Inside a transformer's tap changer, under hot oil, a turning part must join two neighbouring fixed contacts and carry 7.3 A between them, with at least 15 N on each; it is only turned with the power off. The contacts stand 45° apart on a 29 mm radius round the shaft, and their flat 3 mm crowns lie 2.7 mm from the end face of the insulating rotor that carries the part. Two M3 screws hold it to that face, 12.5 mm to each side of the 12 mm shaft's axis and square to the line that runs midway between the contacts; the rotor may rest 5° out of place, the housing is 72 mm wide inside, and 1,200 are needed a year.

Conductor and spring can be one piece here, as the current is small. I cut it from 0.9 mm phosphor bronze by laser and bend it.

It is a horseshoe, open on one side, with a 14 mm gap that clears the shaft. Its two arms are the spring fingers. From 5 mm beyond the screws' line they slope by 4.5° toward the contacts. That is the fitted shape; free, they lean 3.5° further, so the contacts press them back by about 1.5 mm.

Each finger still slopes a little where it meets the contact, so it touches the far edge of the crown, 23.3 mm from its bend. It is about 10 mm wide. Its force is 3 x 110,000 x 0.61 x 1.48 / 23.3³ = 23.5 N. At the bend, where the finger is 10.5 mm wide, this gives 23.5 x 23.3 / 1.42 = 385 N/mm², which hard-rolled bronze can take.

The sheet is 0.9 mm thick because a bend can come out 1° short. That still leaves 17 N; 0.8 mm sheet would give 15.5 N with the bend right, and only about 11 N with it 1° short.

Over the contact the finger is still 8.3 mm wide. The 3 mm crown has about 2.6 mm to spare on each side, which covers the rotor's 5°.

The part in FreeCAD (millimetres):

```python
"""Tap bridge. A horseshoe whose two spring fingers lean toward two neighbouring contacts and join them, each with 23.5 N.
Drawn as fitted: z = 0 is the rotor's end face, and the contacts lie toward -z."""

import FreeCAD as App
import Part
from FreeCAD import Vector
from math import cos, radians, sin, tan

M3_CLEAR = 3.4
CONTACT_T = 0.9
CONTACT_R = 2.4
TAP_STEP = 45
TAP_CONTACT_R = 29
BRIDGE_D, BRIDGE_BORE, FINGER_W, FINGER_ROOT, FINGER_SLOPE = 35, 14, 8, 5, 4.5
BRIDGE_SCREWS = [(-12.5, 0), (12.5, 0)]


def polar(radius, angle):
    return radius * cos(radians(angle)), radius * sin(radians(angle))


def strip(length, root, slope, thickness, radius):
    """The section of bent sheet round its middle line, with the inner radius at the corner."""
    centre = Vector(0, root - (radius + thickness / 2) * tan(radians(slope / 2)), -thickness - radius)

    def on_bend(r, angle):
        along, up = polar(r, 90 - angle)
        return centre + Vector(0, along, up)

    reach, drop = polar(length, -slope)
    run = Vector(0, reach, drop)
    top = [on_bend(radius + thickness, a) for a in (0, slope / 2, slope)]
    bottom = [on_bend(radius, a) for a in (slope, slope / 2, 0)]
    return Part.Face(Part.Wire([
        Part.makeLine(Vector(0, -length, 0), top[0]),
        Part.Arc(*top).toShape(),
        Part.makeLine(top[2], top[2] + run),
        Part.makeLine(top[2] + run, bottom[0] + run),
        Part.makeLine(bottom[0] + run, bottom[0]),
        Part.Arc(*bottom).toShape(),
        Part.makeLine(bottom[2], Vector(0, -length, -thickness)),
        Part.makeLine(Vector(0, -length, -thickness), Vector(0, -length, 0)),
    ]))


(x, y), inner, outer, half = polar(TAP_CONTACT_R, 90 - TAP_STEP / 2), BRIDGE_BORE / 2, BRIDGE_D / 2, FINGER_W / 2

section = strip(BRIDGE_D, FINGER_ROOT, FINGER_SLOPE, CONTACT_T, CONTACT_R)
section.translate(Vector(-BRIDGE_D, 0, 0))
sheet = section.extrude(Vector(2 * BRIDGE_D, 0, 0))

finger = [(outer, 0), (outer, FINGER_ROOT + 1), (x + half, y + half / 2), (x + half / 2, y + half), (x - half / 2, y + half), (inner, y + half / 2),
          (inner, 0)]
right = Part.makePolygon([Vector(px, py, 0) for px, py in finger])
left = Part.makePolygon([Vector(-px, py, 0) for px, py in reversed(finger)])
outer_arc = Part.Arc(Vector(-outer, 0, 0), Vector(0, -outer, 0), Vector(outer, 0, 0)).toShape()
inner_arc = Part.Arc(Vector(inner, 0, 0), Vector(0, -inner, 0), Vector(-inner, 0, 0)).toShape()
outline = Part.Face(Part.Wire([outer_arc] + right.Edges + [inner_arc] + left.Edges))
outline.translate(Vector(0, 0, -outer))

bridge = sheet.common(outline.extrude(Vector(0, 0, 2 * outer)))
for px, py in BRIDGE_SCREWS:
    bridge = bridge.cut(Part.makeCylinder(M3_CLEAR / 2, 2 * outer, Vector(px, py, -outer)))

result = bridge
Part.show(result)
```
